The rail is the long visible body of a panic bar, on the inside of a door. Datum: front of the latch head on the door's face; x runs along the bar, z off the door.

- It runs from x 90.6 to 998.5, and its underside is 4 mm off the door.
- M4 screws go up through its floor into threads in a carrier inside: x 100 and 130, y ±10 through the latch head's plate, which must place it; x 195 and 465, y ±13; x 535 and 565, y ±11 through the rail foot, a 4 mm plate that fills the gap to the door from x 527 to 594. Two 5 mm door screws at x 586, y ±12 go through rail and foot. Hole distances of the parts scatter by 0.75 mm either way.
- The carrier is 44.5 mm wide and lies on the floor. From the rail's front end to x 120 its 1.5 mm walls rise to 36 mm off the door, to back the rail's mouth.
- A push pad, 37.8 mm wide at its guides, moves in and out from x 92 to 570. Pressed home, its face is 40 mm off the door and must not sink below the rail.
- Behind the pad a cover strip has to be held in, its face just under 30 mm off the door.
- Fitters shorten it by hand saw to as little as 750 mm of bar.
- People lean on the pad with 500 N, across the bar at the pad's mid-length.
- 30,000 a year.

One section from end to end lets the fitter saw anywhere along the tail and suits roll forming: 1 mm 304 stainless, punched in the flat, formed and then brushed. It is 47 mm wide, which leaves 0.25 mm a side round the carrier.

The walls curl inward at the top and come back down as lips. They hide the sheet's edge from hands, stiffen the open mouth and do two jobs. Their 39 mm opening guides the pad with 0.6 mm a side, and their lower edges, at 30 mm, hold the cover strip in. The curl's top is at 39 mm, 1 mm below the pressed pad. At the head, where the rail ends, its 1 mm walls are too soft to keep a leaned-on pad in its track alone; there the carrier's raised walls stand 0.25 mm behind the lips and back them.

The four holes at the latch head are round and place the rail. All the others are slots with 2 mm of travel, 4.5 x 6.5 and 5.5 x 7.5 mm, which more than covers the scatter. Behind the door screws there are no holes at all, so no cut can run into one.

CAD program (FreeCAD, mm):

```python
"""Rail."""

import math

import FreeCAD as App
import Part
from FreeCAD import Vector

LENGTH = 1000
SIDES = (-1, 1)
HEAD_L = 90
RAIL_W, RAIL_Z, RAIL_TOP, RAIL_T, LIP_Z = 47, 4, 39, 1, 30
CAP_T = 1.5
RAIL_X = HEAD_L + 0.6
RAIL_END = LENGTH - CAP_T
FOOT_DOOR_HOLES = [(586, s * 12) for s in SIDES]
RAIL_SCREWS = [(x, s * 10) for x in (100, 130) for s in SIDES]
BASE_SCREWS = [(x, s * 13) for x in (195, 465) for s in SIDES]
FOOT_SCREWS = [(x, s * 11) for x in (535, 565) for s in SIDES]
M4_CLEAR = 4.5
M5_CLEAR = 5.5
SLOT_TRAVEL = 2  # between the centres of a slot's ends in the rail's floor


def rail_slots():
    """Slots (x, y, width) along the rail's floor take up errors of pitch; the round holes at the head place it.
    The tail behind the rail foot is plain, and is sawn to suit the door."""
    return [(*p, M4_CLEAR) for p in BASE_SCREWS + FOOT_SCREWS] + [(*p, M5_CLEAR) for p in FOOT_DOOR_HOLES]


def line(a, b):
    return Part.LineSegment(Vector(*a), Vector(*b)).toShape()


def arc(a, mid, b):
    return Part.Arc(Vector(*a), Vector(*mid), Vector(*b)).toShape()


def slot(x, y, width):
    r, d = width / 2, SLOT_TRAVEL / 2
    wire = Part.Wire([
        line((x - d, y - r, RAIL_Z), (x + d, y - r, RAIL_Z)),
        arc((x + d, y - r, RAIL_Z), (x + d + r, y, RAIL_Z), (x + d, y + r, RAIL_Z)),
        line((x + d, y + r, RAIL_Z), (x - d, y + r, RAIL_Z)),
        arc((x - d, y + r, RAIL_Z), (x - d - r, y, RAIL_Z), (x - d, y - r, RAIL_Z)),
    ])
    return Part.Face(wire).extrude(Vector(0, 0, RAIL_T))


y, top = RAIL_W / 2, RAIL_TOP - 2 * RAIL_T
bend_y, bend_z = y - 2 * RAIL_T, RAIL_Z + 2 * RAIL_T
diag = math.sqrt(0.5) * RAIL_T

# Half of the section, from the middle of the floor out to the lip and back
points = [
    (RAIL_X, 0, RAIL_Z),
    (RAIL_X, bend_y, RAIL_Z),
    (RAIL_X, y, bend_z),
    (RAIL_X, y, top),
    (RAIL_X, y - 4 * RAIL_T, top),
    (RAIL_X, y - 4 * RAIL_T, LIP_Z),
    (RAIL_X, y - 3 * RAIL_T, LIP_Z),
    (RAIL_X, y - 3 * RAIL_T, top),
    (RAIL_X, y - RAIL_T, top),
    (RAIL_X, y - RAIL_T, bend_z),
    (RAIL_X, bend_y, RAIL_Z + RAIL_T),
    (RAIL_X, 0, RAIL_Z + RAIL_T),
]
# Middle points of the arcs, by the index of the point they start from
bends = {
    1: (RAIL_X, bend_y + 2 * diag, bend_z - 2 * diag),
    3: (RAIL_X, bend_y, RAIL_TOP),
    7: (RAIL_X, bend_y, RAIL_TOP - RAIL_T),
    9: (RAIL_X, bend_y + diag, bend_z - diag),
}
edges = []
for i, start in enumerate(points):
    end = points[(i + 1) % len(points)]
    edges.append(arc(start, bends[i], end) if i in bends else line(start, end))

half = Part.Face(Part.Wire(edges)).extrude(Vector(RAIL_END - RAIL_X, 0, 0))
rail = half.fuse(half.mirror(Vector(0, 0, 0), Vector(0, 1, 0))).removeSplitter()

holes = [Part.makeCylinder(M4_CLEAR / 2, RAIL_T, Vector(*p, RAIL_Z)) for p in RAIL_SCREWS]
holes += [slot(*s) for s in rail_slots()]
rail = rail.cut(holes)

result = rail
Part.show(result)
```
